Please design the piece that closes the magnetic circuit of a small test transformer. The other piece is E-shaped, and its three limbs end on one plane, which is x = 0. The tongue is 18 mm wide and centred on y = 0. The outer limbs are 9 mm wide and centred on y = ±22.5. All are 18 mm thick in z.

The primary has 80 turns at 8 V and 55 Hz, which puts 1.26 T in the tongue. Two M3 mounting screws pass through your piece along z, at x = 4.5 and y = ±22.5. Any gap at x = 0 costs magnetising current, so the mating face must be flat. We press the two pieces together and weld them with two seams on the outer edges. The coil is wound before the core goes in. We need 2,000 a year.

The tongue's flux splits in two, so this bar needs half the tongue's width: 9 mm. It then works at the same 1.26 T. Its 54 mm length covers both outer limbs, and its 18 mm thickness matches theirs.

At 55 Hz a solid bar would carry eddy currents. I use M400-50A electrical steel in 0.5 mm sheets, 36 to the stack, stamped and interlocked. A separate straight bar lets the wound coil slide onto the tongue first.

The two screw holes are 3.5 mm, which gives M3 screws 0.5 mm of play and leaves 2.75 mm of steel on either side. They sit over the outer limbs, where part of the flux has already turned out of the bar. The mating face is plain.

The model, in CadQuery:

```python
"""I stack. x and y run from the middle of the closed core: the mating face, x = 0 in the brief, is at x = 13.5 here."""

import cadquery as cq

CORE_W = 54
STACK = 18
LIMB = CORE_W / 6
CORE_HOLES, CORE_HOLE_D = [(2 * LIMB, y * 2.5 * LIMB) for y in (-1, 1)], 3.5

result = (
    cq.Workplane("XY")
    .moveTo(2 * LIMB, 0)
    .rect(LIMB, CORE_W)
    .pushPoints(CORE_HOLES)
    .circle(CORE_HOLE_D / 2)
    .extrude(STACK)
)
```
